A small air cylinder needs a marking that shows its type and pressure limit, so that buyers can tell it from its neighbours in the range. It goes on one long corner of the anodised aluminium body, which is 23.5 mm long with a 0.4 mm chamfer at each end.

Seen along the axis, the corner has two flats at right angles, each 14.5 mm from the axis and running from 8.1 to 12.3 mm off centre. An arc of 19 mm radius about the axis joins them, and meets each at an edge of 40 degrees. These edges, and those where the flats end, are rounded to 0.4 mm. Past the upper flat is a groove beside the air fittings; keep out of it. Past the side flat, the surface turns inward at 45 degrees for 3.4 mm.

A line of type needs 18 mm. The end faces are clamped to a machine and must stay bare. Expect -10 to 70 °C, lint and handling. Not more than 0.5 mm may be added to the body's width. 60,000 are needed a year.

Neither flat is wide enough for much text, so one piece of film wraps the whole corner. Self-adhesive polyester, 0.1 mm thick, bends round the arc and stands the temperature. Its hard bends are the three edges of 0.4 mm radius, two of 40 degrees beside the arc and one of 45 above the flank, where stiff film springs back and can lift. So the 0.1 mm is to be 0.05 mm of film and 0.05 mm of strong acrylic adhesive: such film springs back with a quarter of the moment of film twice as thick. Its hold on the flank at 70 °C is still to be tried on a body. It is laser-cut flat, about 13.4 mm wide, and rolled down over the corner.

The length is 20 mm, which holds the line of type. Placed 0.5 mm from the front face, it would clear the end chamfer by only 0.1 mm, and a label rolled on by hand can stray by 0.5 mm. So it is placed 1.7 mm from the front face. That leaves 1.8 mm at the rear, and both clamped faces stay bare.

The upper edge starts 0.7 mm in from the groove, on the flat itself, since film that bridged the rounded edge would lift. The rounding takes 0.17 mm of that, and the 0.53 mm left is just enough for a label that strays by 0.5 mm. A start 0.2 mm in would leave only 0.03 mm. The lower edge runs 2.5 mm down the 45 degree flank. There it lies about 1.8 mm inside the body's side face, out of the way of hands and packing.

The model, in CadQuery:

```python
"""Label, as it lies on the body.

X runs along the body's axis from the label's own front edge, which is placed 1.7 mm behind the body's front face. Z points up, to the air fittings.
"""

import math

import cadquery as cq

BODY_WIDTH = 29
CORNER_D = 38
RECESS_WIDTH, RECESS_DEPTH, FLANK_ANGLE = 16.2, 2.4, 45  # between the lobes
PROFILE_RADIUS = 0.4
LABEL_LENGTH = 20
LABEL_MARGIN = 0.7  # from the groove: its rounded edge takes 0.17, and the label can stray by 0.5
LABEL_THICKNESS, LABEL_TUCK = 0.1, 2.5


def body_lobe():
    """The corner lobe of the extrusion that carries the label, over the label's length."""
    corner = math.sqrt((CORNER_D / 2) ** 2 - side**2)
    middle = CORNER_D / 2 * math.sqrt(0.5)
    root = lobe - RECESS_DEPTH * math.tan(math.radians(FLANK_ANGLE))
    return (
        cq.Workplane("YZ")
        .moveTo(RECESS_DEPTH - side, root)
        .lineTo(-side, lobe)
        .lineTo(-side, corner)
        .threePointArc((-middle, middle), (-corner, side))
        .lineTo(0, side)
        .lineTo(0, root)
        .close()
        .extrude(LABEL_LENGTH)
        .edges("|X")
        .fillet(PROFILE_RADIUS)
    )


side, lobe = BODY_WIDTH / 2, RECESS_WIDTH / 2
angle = math.radians(FLANK_ANGLE)
flank = cq.Vector(math.sin(angle), -math.cos(angle))
end, inward = cq.Vector(-side, lobe) + flank * LABEL_TUCK, cq.Vector(-flank.y, flank.x)
start = -lobe - LABEL_MARGIN

extent = (
    cq.Workplane("YZ")
    .polyline(
        [
            (end - inward).toTuple()[:2],
            (end + inward).toTuple()[:2],
            (start, lobe),
            (start, BODY_WIDTH),
            (-BODY_WIDTH, lobe),
        ]
    )
    .close()
    .extrude(LABEL_LENGTH)
)
label = body_lobe().faces("<X or >X").shell(LABEL_THICKNESS).intersect(extent)

result = label
```
